Heated secondary air in a wood stove has to get from a riser at the back to a hollow baffle over the fire. The same part roofs the space behind the baffle and steadies the firebricks.

Datum: x from the centre plane, y forward from the rear wall's inner face, z up from two posts' tops.

- Posts: M6 threads at x = ±160, y = 16.
- Riser mouth: x = ±67, y = 0 to 26, at z = −30.
- Baffle inlet: 124 × 30 mm, centred at y = 156, facing down at z = 6.
- Bricks: y = 35 to 67, x = ±214, tops at z = −33. They stand loose and must not tip forward.
- Rear bay: ±216 at y = 0, widening to ±230 at y = 98. Ahead of it the side walls bow out from ±296 at y = 98 to ±299.5 at y = 141. Laps on them reach in to ±275 from y = 98 to 104, and ledges to ±278 from y = 141 forward.
- The air inlet upstream is 1,257 mm², and this duct should not throttle it.
- Seams of 1 mm are cemented. Fire heat below, smoke above. 3,000 a year.

A duct with a roof, a floor and two mouths at different levels would take several folded pieces with seams in the fire. As a grey iron casting it needs one core, held by a print at each mouth. It is then drilled and left bare.

The body is a 6 mm plate, shaped to fill the rear bay and the space behind the ledges, with about 1 mm left for cement. Its outer ends are slanted to follow the bowed side walls, from ±295.6 at y = 105 to ±298.4 at y = 140. Straight ends at ±295 would leave 1.6 to 4.5 mm there, too wide a seam between fire and smoke. A box 29 mm deep hangs under its middle, and its floor passes 4 mm above the bricks.

Inside, the duct is 124 mm wide and 23 high. Its tightest place is the rear mouth, 124 × 18 = 2,232 mm², well above the inlet's 1,257, so the manifold does not throttle the air.

A rib 420 mm long hangs in front of the bricks, about 3 mm clear of them. It reaches 12 mm below their tops and stops them tipping into the fire. Two 6.6 mm holes take the post bolts.

The part in FreeCAD (millimetres):

```python
"""Manifold. Closes the bay behind the baffle and keeps the bricks' heads.

The origin lies on the floor under the stove's middle, with y to the rear and z up; the brief's datum is at y = 269, z = 502."""

import math

import FreeCAD as App
import Part
from FreeCAD import Vector

SHELF_Z = 508
WEB = 6
DRAFT = 1.5
CEMENT = 1
END_FORE, END_AFT = 298.4, 295.6  # the outer ends' corners, 1 mm short of the bowed side walls
INNER_Y = 171
SEAM_X = 280
LEDGE_X = 278
LEDGE_Y = 128
BAY_Y, BAY_HALF, BAY_BACK_HALF, POST_X, POST_Y = 275, 236, 222, 160, 253
RISER_Y = 237
RISER_TOP = 473
BRICK_Y = 202
FEED_Y = 113
FEED_L = 124
FEED_W = 30


def mirrored(half):
    """A closed outline from the points of its right half."""
    return [*half, *[(-x, y) for x, y in reversed(half)]]


def prism(points, direction):
    return Part.Face(Part.makePolygon([*points, points[0]])).extrude(direction)


def rib(z, us, vs, depth):
    """A rib that hangs from z and narrows downward, with rounded corners."""
    r = 2.5
    inset = depth * math.tan(math.radians(DRAFT))
    bottom = z - depth
    (u0, u1), (v0, v1) = us, vs
    along = prism(
        [Vector(u0, v0 + r, z), Vector(u1, v0 + r, z), Vector(u1 - inset, v0 + r, bottom), Vector(u0 + inset, v0 + r, bottom)],
        Vector(0, v1 - v0 - 2 * r, 0),
    )
    across = prism(
        [Vector(u0 + r, v0, z), Vector(u0 + r, v1, z), Vector(u0 + r, v1 - inset, bottom), Vector(u0 + r, v0 + inset, bottom)],
        Vector(u1 - u0 - 2 * r, 0, 0),
    )
    corners = []
    for x, y, turn in [(u1 - r, v1 - r, 0), (u0 + r, v1 - r, 90), (u0 + r, v0 + r, 180), (u1 - r, v0 + r, 270)]:
        centre = Vector(x, y, bottom)
        corner = Part.makeCone(r - inset, r, depth, centre, Vector(0, 0, 1), 90)
        corner.rotate(centre, Vector(0, 0, 1), turn)
        corners.append(corner)
    return along.multiFuse([across, *corners]).removeSplitter()


MANIFOLD_HOLES = [(-POST_X, POST_Y), (POST_X, POST_Y)]


def manifold_duct():
    """From the riser's mouth forward over the bricks and up into the baffle."""
    half, fore, aft = FEED_L / 2, FEED_Y - FEED_W / 2, BAY_Y - 2 * WEB - 2
    outline = [(fore, SHELF_Z), (fore, RISER_TOP + WEB), (RISER_Y + WEB, RISER_TOP + WEB), (RISER_Y + WEB, RISER_TOP), (aft, RISER_TOP),
               (aft, SHELF_Z - WEB), (fore + FEED_W, SHELF_Z - WEB), (fore + FEED_W, SHELF_Z)]
    duct = prism([Vector(-half, y, z) for y, z in outline], Vector(2 * half, 0, 0))
    bends = [e for e in duct.Edges if e.BoundBox.XLength > 1 and RISER_TOP + 1 < e.CenterOfMass.z < SHELF_Z - 1]
    return duct.makeFillet(3, bends)


under, fore, aft = SHELF_Z - WEB, FEED_Y - FEED_W / 2 - 7, BAY_Y - WEB - CEMENT
outline = mirrored([(LEDGE_X - 1, fore), (LEDGE_X - 1, LEDGE_Y + 1), (END_FORE, LEDGE_Y + 1), (END_AFT, INNER_Y - 7), (SEAM_X - 6, INNER_Y - 7),
                    (SEAM_X - 6, INNER_Y - 1), (BAY_HALF - 7, INNER_Y - 1), (BAY_BACK_HALF - 7, aft)])
manifold = prism([Vector(x, y, under) for x, y in outline], Vector(0, 0, WEB))
manifold = manifold.fuse(rib(under, (-FEED_L / 2 - 8, FEED_L / 2 + 8), (fore, aft), under - RISER_TOP))
manifold = manifold.fuse(rib(under, (-210, 210), (BRICK_Y - 10, BRICK_Y - 2), 45))
manifold = manifold.cut(manifold_duct())
for x, y in MANIFOLD_HOLES:
    manifold = manifold.cut(Part.makeCylinder(6.6 / 2, 8, Vector(x, y, SHELF_Z - 8)))

result = manifold.removeSplitter()
Part.show(result)
```
